Inside a round tool case, two servos pull the cords of a soft gripper. They need a common base on the tool's hollow neck. Datum: the neck's axis and its seat, z toward the servos.

- Neck: a seat 60 mm across and 4 mm thick, with a 33.8 mm spigot 2 mm high. Four M3 threads on a 53 mm circle at 25°, 145°, 205° and 325°.
- Servos: they stand side by side over x = ±17.8, y = ±35.8. Their feet have M2.5 threads, 7 mm deep, at (±12, ±31).
- Case: 88 mm inside. Two 4 mm pins at (±43.5, 0) must lock it against turning. Between seat and case ribs there are 3.7 mm at x = 0; the ribs' draft narrows this to 3.08 mm at the pins.
- Each cord pulls its servo away from the base with up to 21 N.
- The servos are fitted first, on the bench, still without their cord spools, which would cover two of the neck screws; the neck screws are then driven from their side.

Dry surroundings. Yearly need: 2,000.

All the interfaces lie in one plane, so a flat disc will do: 3 mm of 6061-T6, laser-cut and drilled. It is stiff enough for 21 N at each servo, and fits between neck and ribs, but at the pins with only 0.08 mm to spare. Sheet of 3 mm can run 0.1 mm over, so it must be gauged before cutting, and none thicker than 3.05 mm used.

The disc is 87 mm across, 0.5 mm clear of the case all round. A 34 mm hole centres it on the neck's spigot. Two round notches in the rim, 4.4 mm wide, take the case's pins, so a twist on the case goes into the deck and not into the case's screws.

The servos are held from below by M2.5×8 screws, which leaves 5 mm in their feet. Those heads lie just outside the neck's seat, with about 1 mm to spare.

The M3 screws go in from above, beside the servos. Spot faces 0.5 mm deep under their heads give an M3×6 3.5 mm of thread in the 4 mm seat, and its end does not come through.

The model, in build123d:

```python
"""Servo deck."""

import math
from build123d import *

class Sizes:
    def __init__(self, **sizes):
        vars(self).update(sizes)


SCREWS = {2: Sizes(head=3.8, key=1.5, clear=2.2, pitch=0.4), 2.5: Sizes(head=4.5, key=2, clear=2.7, pitch=0.45),
          3: Sizes(head=5.5, key=2.5, clear=3.4, pitch=0.5), 4: Sizes(head=7, key=3, clear=4.5, pitch=0.7),
          6: Sizes(head=10, key=5, clear=6.6, pitch=1), 8: Sizes(head=13, key=6, clear=9, pitch=1.25)}
NECK = Sizes(r=17, bore=14, flange=10, collar=30, deck=(55, 58), deck_r=43.5, key=2, screws=26.5, screw_angles=(25, 145, 205, 325), notch=11, sunk=0.5)
SERVO = Sizes(size=(35.6, 50.6, 35.5), axis=12.3, beside=18, horn=3, holes=((13, 12), (13, -12)), face_holes=((14, 8), (-14, 8)), face_thread=8)


def polar(r, angle):
    return r * math.cos(math.radians(angle)), r * math.sin(math.radians(angle))


def eased(points):
    """An outline of (r, z); a third number breaks that corner by so much."""
    out = []
    for before, p, after in zip(points[-1:] + points[:-1], points, points[1:] + points[:1]):
        if len(p) == 2:
            out.append(p)
        else:
            out += [tuple(a + (b - a) * p[2] / math.dist(p[:2], q[:2]) for a, b in zip(p[:2], q)) for q in (before, after)]
    return out


def section(points):
    with BuildSketch(Plane.XZ) as outline:
        Polygon(*eased(points), align=None)
    return outline.sketch


def turned(points):
    with BuildPart() as part:
        revolve(section(points), Axis.Z)
    return part.part


def ring(inner, outer, z0, z1):
    return turned([(inner, z0), (outer, z0), (outer, z1), (inner, z1)])


def circle_of(r, count, first=0):
    return [polar(r, first + 360 * k / count) for k in range(count)]


def bores(places, d, z0, z1):
    return [Pos(x, y) * ring(0, d / 2, z0, z1) for x, y in places]


SERVO_HOLES = [(way * x, way * (SERVO.beside + y)) for way in (1, -1) for y, x in SERVO.holes]
DECK_HOLES = [polar(NECK.screws, angle) for angle in NECK.screw_angles]
KEY_NOTCHES = circle_of(NECK.deck_r, 2)


def servo_deck_outline():
    with BuildSketch() as outline:
        Circle(NECK.deck_r)
        Circle(NECK.r, mode=Mode.SUBTRACT)
        with Locations(*KEY_NOTCHES):
            Circle(NECK.key + 0.2, mode=Mode.SUBTRACT)
    return outline.sketch


thick = NECK.deck[1] - NECK.deck[0]
with BuildPart() as deck:
    extrude(servo_deck_outline(), thick)
    for holes, d in ((SERVO_HOLES, 2.5), (DECK_HOLES, 3)):
        with Locations(*holes):
            Hole(SCREWS[d].clear / 2)
    add(bores(DECK_HOLES, 6, thick - NECK.sunk, thick), mode=Mode.SUBTRACT)

result = deck.part
```
